- Closes the underside of a robot arm's base and carries its power-inlet parts. It comes off for service.
- Datum: centre of the plate's upper face, which bears on the base.
- Base: a recess 221 mm square with R36 corners, 7 mm deep, and M4 threads at (±94, ±94). The button heads are 2.2 mm high. Nothing may stand below the foot.
- Circuit board: four standoffs at x 2 and 74, y −88 and −36, with M3 studs 6 mm long.
- Thermal switch: two such standoffs at (−50, −58) and (−50, −82).
- Braking resistor: M3 screws at (−30.15, −59.3) and (−69.85, −80.7). It sheds about 50 J into the plate each time the arm is lowered.
- Indoors, dry; 200 a year.

The power-inlet parts screw in from above. The plate itself carries eight M3 threads, which saves loose nuts underneath, and steel holds them better than soft aluminium sheet.

It is 3 mm thick, which gives six turns of thread. The 6 mm studs then stand out 3 mm underneath and end 7 − 3 − 3 = 1 mm above the foot. The M4 heads clear it by 1.8 mm.

The resistor needs a heat store more than a good conductor. A plate of 220 × 220 × 3 mm weighs 1.1 kg and takes about 520 J per degree, so one lowering warms it by 0.1 °C. The steady temperature in quick cycles is still to be tested.

The outline is laser-cut at 220 mm square, with 0.5 mm of play all round. The four fixing holes are 4.5 mm. The small threads are drilled and tapped in a jig.

CAD program (CadQuery, mm):

```python
"""Bottom plate. z = 0 on its underside; the brief's datum, the upper face, is at z = 3."""

import cadquery as cq

CLEAR = {2.5: 2.9, 3: 3.4, 4: 4.5, 5: 5.5, 6: 6.6}
FLOOR_SIDE = 221
FLOOR_R = 36
FLOOR_SCREW = 94
SHEET = 3
INLET_SCREW = (36, 26)
INLET_AT = (38, -62)
RESISTOR = dict(screws=(19.85, 10.7), at=(-50, -70))  # takes the braking energy, and is cooled by the bottom plate
THERMAL_SWITCH = dict(pitch=24)  # half-inch snap disc, pressed on the resistor's back


def corners(x, y):
    return [(x, y), (-x, y), (-x, -y), (x, -y)]


INLET_POSTS = [(INLET_AT[0] + x, INLET_AT[1] + y) for x, y in corners(*INLET_SCREW)]
RESISTOR_SCREWS = [(RESISTOR["at"][0] + x, RESISTOR["at"][1] + y) for x, y in corners(*RESISTOR["screws"])[::2]]
SWITCH_POSTS = [(RESISTOR["at"][0], RESISTOR["at"][1] + side * THERMAL_SWITCH["pitch"] / 2) for side in (-1, 1)]
BOTTOM_THREADS = [*INLET_POSTS, *RESISTOR_SCREWS, *SWITCH_POSTS]

plate = (
    cq.Workplane("XY")
    .rect(FLOOR_SIDE - 1, FLOOR_SIDE - 1)
    .extrude(SHEET)
    .edges("|Z")
    .fillet(FLOOR_R - 0.5)
)
plate = (
    plate.copyWorkplane(cq.Workplane("XY", origin=(0, 0, SHEET)))
    .pushPoints(corners(FLOOR_SCREW, FLOOR_SCREW))
    .hole(CLEAR[4])
)
plate = (
    plate.copyWorkplane(cq.Workplane("XY", origin=(0, 0, SHEET)))
    .pushPoints(BOTTOM_THREADS)
    .hole(3)
)

result = plate
```
